- Cross member in the lower bay of a small rover. It props the deck between the two side walls.
- Datum: top of the floor, on the rover's centre line.
- Side walls: inner faces at 178 to left and right.
- Deck: underside 81 up. It is lifted off for service, so nothing may tie it to this piece.
- Floor: 6 mm plywood, which can be cut to suit.
- Leads run lengthwise within 20 of the centre line, between 30 and 63 up.
- Cooling air from the rear must get through to the nose over most of the width.
- Load: 50 N down from the deck, anywhere along the top.
- Dry bay, some dust.
- Needed: four a year.

This is a prop that must be open over most of its width. I cut it from 6 mm plywood on the laser, 355.6 mm wide, which leaves 0.2 mm at each side wall, and the full 81 mm high so that the deck rests on it.

Three windows of 80 x 50 mm let air and leads through. The middle one runs from 15.5 to 65.5 mm up, so it takes in the whole band of leads. Their 12 mm corner radii leave no sharp corner for a crack to start from.

The strip over a window is 15.5 mm deep. With 50 N at its middle it sees 50 × 80 / 4 = 1,000 N mm on 240 mm³, or about 4 MPa, which is little for plywood. Posts 25 mm wide stand between the windows.

Two tabs, 110 mm either side of the middle, locate the rib in the floor, where it is glued. The top edge is plain, so the deck lifts off freely.

The part in FreeCAD (millimetres):

```python
"""Rib, drawn flat as it lies on the laser: x runs across the rover from its centre line, y is the height above the floor's top, and z the thickness."""

import FreeCAD as App
import Part
from FreeCAD import Vector

T = 6
PLAY = 0.4
TAB = 30
BAY_H = 81
WALL_X = 181
WALL_IN = WALL_X - T / 2
RIB_TAB_X = 110
RIB_WINDOWS, RIB_WINDOW = (-105, 0, 105), (80, 50)
SIDES = (-1, 1)


def both(x, ys):
    """Points at -x and +x for each y."""
    return [(side * x, y) for side in SIDES for y in ys]


def tabs(points, length=TAB):
    """Tabs that stand one sheet proud of the edge that the points lie on."""
    return [Part.makeBox(length, 2 * T, T, Vector(x - length / 2, y - T, 0)) for x, y in points]


def window(x, y):
    """Cutter for a window with rounded corners, centred on x, y."""
    length, height = RIB_WINDOW
    box = Part.makeBox(length, height, 3 * T, Vector(x - length / 2, y - height / 2, -T))
    corners = [e for e in box.Edges if e.BoundBox.ZLength > T]
    return box.makeFillet(2 * T, corners)


width = 2 * WALL_IN - PLAY
rib = Part.makeBox(width, BAY_H, T, Vector(-width / 2, 0, 0))
rib = rib.multiFuse(tabs(both(RIB_TAB_X, [0]))).removeSplitter()
for x in RIB_WINDOWS:
    rib = rib.cut(window(x, BAY_H / 2))

result = rib
Part.show(result)
```
